This gear turns the worm that tilts a camera, driven by a 16-tooth motor gear of module 0.4 whose axis is 7.2 mm away, with 0.025 N m at 750 rpm on the motor's side. Measured down from the worm's lower ball bearing, the motor gear's teeth run from 2.4 to 6.4 mm, where the worm's 4 mm shank also ends; the shank has a flat 1.5 mm off its axis, and a wall stands 4.9 mm from that axis. The part must also hold the worm against up to 80 N of upward thrust by bearing on the inner ring alone, which is 5.3 mm across, and leave the bearings lightly preloaded without any pressing force through their balls; 10,000 a year.

A centre distance of 7.2 mm at module 0.4 makes 36 teeth in all, so this gear has 20. It is 8.8 mm over the tips and clears the wall by 0.5 mm. Brass C360 turns and hobs cleanly at this size.

The teeth are 4 mm wide, like their mate's. Above them a 5.2 mm hub brings the length to 6.4 mm and ends on the bearing's inner ring without touching the shield or outer ring.

Pressing would damage the balls, so the gear slides on and is bonded while a 5 N weight sets the preload. The broached D-hole is 4.04 mm across, which leaves 0.02 mm for adhesive, and its flat takes the torque. The bond carries the thrust: 80 N over π x 4 x 6.4 = 80 mm² is 1 MPa, low for a retaining adhesive.

CAD program (build123d, mm):

```python
"""Worm gear. z = 0 is its lower end, and its hub meets the lower bearing at z = 6.4; SPUR_Z and WORM_LUGS are heights in the whole product."""

import math
from functools import cache
from build123d import *

ADD = Mode.ADD
CUT = Mode.SUBTRACT
BACKLASH = 0.05
BOND_GAP = 0.04
WORM_NECK = 5.2
WORM_SHANK = 4
WORM_FLAT = 1.5
WORM_FLANGE = (8.2, 0.6)
WORM_LUGS = [(71, 74), (84.5, 87.5)]
SPUR_MODULE = 0.4
WORM_TEETH = 20
SPUR_Z = 64
SPUR_W = 4


def across(axis, at):
    """The sketch plane across an axis: (y, z) for X, (x, z) for Y, (x, y) for Z."""
    return {"X": Plane.YZ.offset(at), "Y": Plane.XZ.offset(-at), "Z": Plane.XY.offset(at)}[axis]


def polar(r, angle, middle=(0, 0)):
    return middle[0] + r * math.cos(math.radians(angle)), middle[1] + r * math.sin(math.radians(angle))


def rise(run, angle):
    return abs(run) * math.tan(math.radians(angle))


def rounds(axis, spots, d, start, end, draft=0, mode=ADD):
    """Posts, or holes, of diameter d at start; draft narrows them toward the end."""
    way = across(axis, end).origin - across(axis, start).origin
    planes = [Plane(across(axis, start).from_local_coords(spot), z_dir=way) for spot in spots]
    tip = d / 2 - rise(way.length, draft)
    add([Solid.make_cone(d / 2, tip, way.length, p) if draft else Solid.make_cylinder(d / 2, way.length, p) for p in planes], mode=mode)


def pitch_radius(module, teeth, helix=0):
    return module * teeth / 2 / math.cos(math.radians(helix))


def twist(width, module, teeth, helix):
    """Degrees by which helical teeth turn over a width."""
    return math.degrees(width * math.tan(math.radians(helix)) / pitch_radius(module, teeth, helix))


def involute_teeth(module, teeth, width, helix=0, shift=0):
    """A 20 degree gear from z = 0 to width, with a tooth on +x at z = 0."""
    r = pitch_radius(module, teeth, helix)
    pressure = math.atan(math.tan(math.radians(20)) / math.cos(math.radians(helix)))
    base, root, tip = r * math.cos(pressure), r - module * (1.25 - shift), r + module * (1 + shift)

    def flank(radius, middle, side):
        roll = math.acos(min(base / radius, 1))
        half = (math.pi / 2 + 2 * shift * math.tan(math.radians(20))) / teeth - BACKLASH / (2 * r) + math.tan(pressure) - pressure - math.tan(roll) + roll
        return polar(radius, middle + side * math.degrees(half))

    edges, foot = [], max(base, root)
    for k in range(teeth):
        a, radii = k * 360 / teeth, (foot, (foot + tip) / 2, tip)
        edges += [Edge.make_three_point_arc(*(flank(q, a, -1) for q in radii)), Edge.make_line(flank(tip, a, -1), flank(tip, a, 1)),
                  Edge.make_three_point_arc(*(flank(q, a, 1) for q in radii[::-1]))]
        gap = [flank(foot, a, 1), flank(root, a, 1), flank(root, a + 360 / teeth, -1), flank(foot, a + 360 / teeth, -1)]
        edges += [Edge.make_line(p, q) for p, q in zip(gap, gap[1:]) if math.dist(p, q) > 1e-6]
    face, turn = Face(Wire(edges)), twist(width, module, teeth, helix)
    if helix:
        steps = math.ceil(abs(turn) / 8)
        loft([face.moved(Location((0, 0, width * k / steps), turn * k / steps)) for k in range(steps + 1)], ruled=steps == 1)
    else:
        extrude(face, amount=width, dir=(0, 0, 1))


def keyed_hole(d, flat, start, end):
    """A D-shaped hole along z, its flat at +y."""
    with BuildSketch(Plane.XY.offset(start)) as hole:
        Circle(d / 2)
        with Locations((0, flat + d / 2)):
            Rectangle(d, d, mode=CUT)
    extrude(hole.sketch, amount=end - start, mode=CUT)


WORM_GEAR_L = WORM_LUGS[0][0] - WORM_FLANGE[1] - SPUR_Z
WORM_GEAR_HOLE = (WORM_SHANK + BOND_GAP, WORM_FLAT + BOND_GAP / 2)  # slides on and is bonded under a 5 N weight, which leaves both bearings preloaded


@cache
def make_worm_gear():
    with BuildPart() as gear:
        involute_teeth(SPUR_MODULE, WORM_TEETH, SPUR_W)
        rounds("Z", [(0, 0)], WORM_NECK, SPUR_W, WORM_GEAR_L)
        keyed_hole(*WORM_GEAR_HOLE, 0, WORM_GEAR_L)
    return gear.part


result = make_worm_gear()
```
